A floor-scrubbing robot keeps its battery in a steel box that is open at the back. This part closes it. Sizes in mm run from the centreline (right positive) and up from the box floor.
- Box flanges lie 214 to 238 out on each side and are 164 high, with M5 nuts at ±229, heights 20 and 146.
- It comes off rearward, beneath a tray whose underside is at 192.
- An 8 thick steel bridge stands on its rear face from 27 to 143, top at 190.5. An actuator hangs from the bridge 27 behind that face and pulls down with 900 N.
- A contactor is held by two M4 screws at -150, heights 31 and 113.
- Steel sensor lugs stand on it at ±208, height 47.
- Leads pass forward over it between -200 and -60, above 140, and on the right beyond 150, above 170. Push-on rubber trims for 3 mm sheet cover the plate's edge beneath them and stand 2 above it.
- Damp surroundings; 300 a year.

The plate has to close a box, carry an actuator and let cables over its top, all in one plane. A flat laser-cut blank of 3 mm S235 does this with no bends, powder coated after the bridge and lugs are welded on.

The actuator sets the thickness. Its pin is 28.5 mm from the plate's middle, so 900 N gives 25.7 N m. Over the bridge's 116 mm width that is 147 MPa in 3 mm, against 235.

The top edge is stepped. A tower up to 190.5 backs the bridge and slides out 1.5 under the tray. To its left, a notch 150 wide drops to 136 for the power leads. On the right the edge falls to 164, level with the flanges. The notch corners have 5 mm radii. Four 5.5 holes take the M5 screws, and two 5.4 holes take clinch nuts for the contactor, so nobody needs to reach behind the plate.

The part in CadQuery (millimetres):

```python
"""Rear plate. It comes off with the contactor and the squeegee's actuator; the battery then slides out to the rear.
Drawn with x to the right from the centreline, y up and z to the rear. The box floor lies at y = 160 (SILL_Z), so heights here are 160 more than those above the floor.
Names that end in Y or Z, and feet_of, keep the robot's own axes: y to the right, z up."""

import cadquery as cq

SIDES = (-1, 1)  # left, right
CLEARANCE = {3: 3.4, 4: 4.5, 5: 5.5, 6: 6.6, 8: 9, 10: 11}
SHEET = 3
SILL_Z = 160
BOX_FLANGE_Y, PLATE_SCREW_Y, PLATE_SCREW_Z = 238, 229, (180, 306)  # the rear plate is screwed to the box's flanges
TRAY_Z = 352
NOTCH_DEPTH = 28
POWER_NOTCH = (-205, -55)
POWER_NOTCH_DEPTH = 56
REAR_TOWER_Y = 146
REAR_TOP_Z = TRAY_Z - 1.5  # the rear plate slides in under the tray
CONTACTOR = (-150, 232, (60, 70, 62))
FOOT = 12

CLINCH = {4: (5.4, 7.9), 5: (6.4, 8.7)}  # hole, body
PLATE_SCREWS = [(side * PLATE_SCREW_Y, z) for side in SIDES for z in PLATE_SCREW_Z]


def feet_of(box):
    """The (y, z) of the two screws that hold a box."""
    y, z, (_, height, _) = box
    return [(y, z + end * (height + FOOT) / 2) for end in SIDES]


(left, right), edge, notch = POWER_NOTCH, TRAY_Z - NOTCH_DEPTH, TRAY_Z - POWER_NOTCH_DEPTH
tower_corner = cq.Vector(REAR_TOWER_Y, REAR_TOP_Z, SHEET / 2)

# all corners are rounded but the two at the sill and the tower's right one
plate = (
    cq.Workplane("XY")
    .polyline([(-BOX_FLANGE_Y, SILL_Z), (-BOX_FLANGE_Y, edge), (left, edge), (left, notch), (right, notch), (right, REAR_TOP_Z),
               (REAR_TOWER_Y, REAR_TOP_Z), (REAR_TOWER_Y, edge), (BOX_FLANGE_Y, edge), (BOX_FLANGE_Y, SILL_Z)])
    .close()
    .extrude(SHEET)
    .edges("|Z")
    .filter(lambda e: e.Center().y > SILL_Z + 1 and (e.Center() - tower_corner).Length > 1)
    .fillet(5)
    .faces(">Z").workplane(origin=(0, 0, 0))
    .pushPoints(feet_of(CONTACTOR))
    .hole(CLINCH[4][0])
    .faces(">Z").workplane(origin=(0, 0, 0))
    .pushPoints(PLATE_SCREWS)
    .hole(CLEARANCE[5])
)

result = plate
```
